This piece ties together the front axle brackets, battery box and gearbox of a small indoor kit car, 10,000 a year. Measured back from the front axle on the centreline, the brackets' M2 screws lie at -24.5 and -14.5 mm, 4.5 mm to either side, and their feet reach from -29.5 to -9.5; the battery box, 69 mm wide with latches at its two side ends, is taped down from 15 to 63; the gearbox flange, 60 mm wide, covers 63 to 121, with M2 screws at 72.5 and 111.5, 25.5 mm to either side, and its tub, 41 mm wide with 1.8 mm corner radii, hangs through from 72.3 to 111. The front tyres sweep to 36 mm from the centreline, the rear axle is at 102, and changing cells presses 30 N on the middle of the box; our moulding press takes only 80 mm pieces.

The piece has to span about 150 mm, beyond the press, and everything on it sits on a flat face. So it is laser-cut from 2 mm acrylic, with the window and all eight 2.2 mm holes in the same pass.

The 30 N load bends it by 30 × 39 × 63 / 102 = 723 N·mm. At the 54 mm waist that is 20 MPa, against about 70 MPa for acrylic. Beside the window, at the front gearbox screws, the plate alone would see about 34 MPa, and the screwed-on flange helps it there.

The window leaves 0.4 mm round the tub and has 2 mm corner radii, because acrylic cracks from sharp corners. The tail is 60 mm wide to carry the whole flange. The waist is narrower than the battery box, so the latched ends overhang and fingers can reach them. The nose tapers to 43 mm.

The model, in FreeCAD:

```python
"""Chassis plate. The origin is on the centreline, 50.5 mm behind the front axle, on the plate's underside; x points to the rear."""

import FreeCAD as App
import Part
from FreeCAD import Vector

REAR_X = 51.5
SCREW_HOLE = 2.2
SHEET = 2
PLATE_R = 2
NOSE_X, NOSE_W, SHOULDER_X, WAIST_W, HIP_X = -80.5, 43, -60.5, 54, 3
ANGLE_X, ANGLE_Y = -70, 10  # middle of an angle's heel
ANGLE_GAUGE = 5.5
ANGLE_PITCH = 5
BASE_FRONT = -39
BASE_REAR = 19
BASE_W = 60
PERF_INNER_Y = 25.5
BASE_SCREWS = [(x, side * PERF_INNER_Y) for x in (-29.5, 9.5) for side in (-1, 1)]
CASE_FRONT = -29.7
CASE_REAR = 9
CASE_W = 41
TUB_ROOM = 0.4  # round the gear tub in the plate's window


def mirrored(half):
    return [*half, *[(x, -y) for x, y in reversed(half) if y]]


def round_corners(solid, radius):
    upright = [e for e in solid.Edges if abs(e.Vertexes[0].Z - e.Vertexes[-1].Z) > SHEET / 2]
    return solid.makeFillet(radius, upright)


ANGLE_SCREW_X = (ANGLE_X - ANGLE_PITCH, ANGLE_X + ANGLE_PITCH)
FOOT_SCREWS = [(x, side * (ANGLE_Y - ANGLE_GAUGE)) for side in (-1, 1) for x in ANGLE_SCREW_X]

outline = [Vector(x, y, 0) for x, y in mirrored([
    (NOSE_X, -NOSE_W / 2), (SHOULDER_X, -WAIST_W / 2), (HIP_X, -WAIST_W / 2),
    (REAR_X + BASE_FRONT, -BASE_W / 2), (REAR_X + BASE_REAR, -BASE_W / 2)])]
plate = Part.Face(Part.makePolygon(outline + outline[:1])).extrude(Vector(0, 0, SHEET))
plate = round_corners(plate, PLATE_R)

# window for the gear tub
window = Part.makeBox(CASE_REAR - CASE_FRONT + 2 * TUB_ROOM, CASE_W + 2 * TUB_ROOM, SHEET,
                      Vector(REAR_X + CASE_FRONT - TUB_ROOM, -CASE_W / 2 - TUB_ROOM, 0))
window = round_corners(window, PLATE_R)

holes = [Part.makeCylinder(SCREW_HOLE / 2, SHEET, Vector(x, y, 0))
         for x, y in [*FOOT_SCREWS, *[(REAR_X + x, y) for x, y in BASE_SCREWS]]]

result = plate.cut([window, *holes])
Part.show(result)
```
